A stranded beach tractor is freed by pulling a knob that releases a track's brake through a Bowden cable. The cable's sleeve needs a firm holder inside the hull, behind a service hatch.

The knob's axis runs lengthwise, 45 mm from the inner face of the 3 mm steel side wall. The sleeve has an M10 x 1 thread 30 mm long, a 16 mm flange on the knob's side and a nut 16 mm across flats behind. The knob is 26 mm across and comes out 11 mm. Count on a hard tug of 200 N along the axis, by someone with cold, wet hands working half by feel. The hull is damp and salty inside. Two per machine, 80 a year.

A plain tab standing off the side wall is enough: 60 x 30 mm, laser cut from 4 mm S235, tumbled, welded on by its short edge and coated with the hull.

The 11 mm hole lies 45 mm from the wall, which leaves 32 mm between wall and knob for fingers. A 200 N tug bends the tab at the weld with 9 N m. A section of 30 x 4 mm takes that at about 112 MPa, well inside S235.

The width of 30 mm also gives the sleeve's flange and nut a full seat. The hole sits 15 mm from the free end, and the two free corners are rounded to 10 mm, since a hand reaches past them. That doesn't blunt the laser-cut edges: left sharp, they could cut a cold hand, and paint wears thin on them. So the tab is tumbled before it is welded on, until its free edges are broken by at least 0.3 mm. No bend is needed, because the pull is square to the plate and the wall is already there to weld to.

CAD program (build123d, mm):

```python
"""Release lug."""

from build123d import *

CLEAR = {4: 4.5, 6: 6.6, 8: 9, 10: 11, 16: 17.5}  # clearance holes, ISO 273
WALL = 3
HULL_HALF = 220
INSIDE_HALF = HULL_HALF - WALL
RELEASE_Y = 172
RELEASE_LUG_T = 4
RELEASE_LUG_H = 30
RELEASE_THREAD = 10


def outline(points, plane=Plane.XY):
    """A closed sketch through corners (x, y), or (x, y, radius) where the corner is round."""
    with BuildSketch() as sketch:
        Polygon(*[p[:2] for p in points], align=None)
        for x, y, radius in (p for p in points if len(p) == 3):
            fillet(sketch.vertices().sort_by_distance((x, y, 0))[0], radius)
    face = sketch.face()
    return plane * (face if face.normal_at().Z > 0 else -face)


wall, half = INSIDE_HALF - RELEASE_Y, RELEASE_LUG_H / 2
with BuildPart() as lug:  # tumbled before welding, to break its free edges by at least 0.3; not drawn
    extrude(outline([(-half, -half, 10), (wall, -half), (wall, half), (-half, half, 10)]), RELEASE_LUG_T)
    Hole(CLEAR[RELEASE_THREAD] / 2)

result = lug.part
```
